Round a solvent tank, 804 x 304 mm outside, runs a gutter for condensate, and this piece is its floor along the left and rear sides; a second piece covers the front and right, and the joints lie in line with the tank's front and back faces. The gutter's outer wall, 884 x 384 mm outside and 2 mm thick, stands on the floor, which lies on ears of the tank that slope 0.5° down to the left and to the rear, and a 16 mm pipe leaves 420 mm left of the tank's middle and 170 mm behind it. When the tank is lifted by that outer wall, an estimated 80 kg hangs from the gutter, half at each short side, 304 mm long. Solvent at up to 55 °C runs over it all day, and 20 are needed a year.

The floor must fit closely round a welded tank, drain by itself, and carry the tank when it is lifted.

An L is the shape that needs no exact fit. It is pushed diagonally against the tank's left and rear faces until it touches both. A closed ring would need play to pass over the tank, and that play would be a gap to weld.

The legs are 45 mm wide. They reach 5 mm past the outer wall, which gives a ledge for a weld from outside. The plate itself is flat, and the ears give it its fall: about 7.5 mm along the rear side. The 16.1 mm outlet hole lies in the lowest corner, so the gutter drains but for a film.

In a lift, 400 N on 304 mm is 1.3 N per mm, acting 40 mm from the tank. On 2 mm sheet that gives 1.3 x 40 / 0.67 = 78 N/mm², to be confirmed once the tank is weighed.

It is laser cut from 304 and passivated with the tank.

CAD program (build123d, mm):

```python
"""Trough floor. It lies aslant, so that the condensate runs to its outlet."""

from build123d import *

SPIGOT_PLAY = 0.1
TANK_T, TANK_L, TANK_W = 2, 800, 300
END_X, SIDE_Y = TANK_L / 2 + TANK_T, TANK_W / 2 + TANK_T
TROUGH_W = 40
TROUGH_LAND = 5
UPPER_X, UPPER_Y = END_X + TROUGH_W, SIDE_Y + TROUGH_W
COIL_OFF = 20
COIL_X, COIL_Y = UPPER_X - TANK_T - COIL_OFF, UPPER_Y - TANK_T - COIL_OFF
PIPE_D = 16
TROUGH_OUTLET = (-COIL_X, COIL_Y)


def rod(d, z0, z1, places=((0, 0),), plane=Plane.XY, mode=Mode.ADD):
    """Round bosses from z0 to z1 over the plane."""
    with BuildSketch(plane.offset(z0), mode=Mode.PRIVATE) as section:
        with Locations(*places):
            Circle(d / 2)
    extrude(section.sketch, z1 - z0, mode=mode)


def bore(d, z0, z1, places=((0, 0),), plane=Plane.XY):
    rod(d, z0, z1, places, plane, Mode.SUBTRACT)


def prism(points, z0, z1, radius=0, plane=Plane.XY, mode=Mode.ADD):
    """An outline with rounded corners, from z0 to z1 over the plane."""
    with BuildSketch(plane.offset(z0), mode=Mode.PRIVATE) as section:
        Polygon(*points, align=None)
        if radius:
            fillet(section.vertices(), radius)
    extrude(section.sketch, z1 - z0, dir=plane.z_dir, mode=mode)


def trough_half(side):
    """An L that is pushed against two walls of the tank, so that it needs no fit. The two are butt welded at two corners."""
    x, y, end, wall = UPPER_X + TROUGH_LAND, UPPER_Y + TROUGH_LAND, END_X + SPIGOT_PLAY / 2, SIDE_Y + SPIGOT_PLAY / 2
    outline = [(-x, -y), (x, -y), (x, wall), (end, wall), (end, -wall), (-x, -wall)]
    prism([(side * u, side * v) for u, v in outline], -TANK_T, 0)


with BuildPart() as half:
    trough_half(-1)
    bore(PIPE_D + SPIGOT_PLAY, -TANK_T, 0, [TROUGH_OUTLET])

result = half.part
```
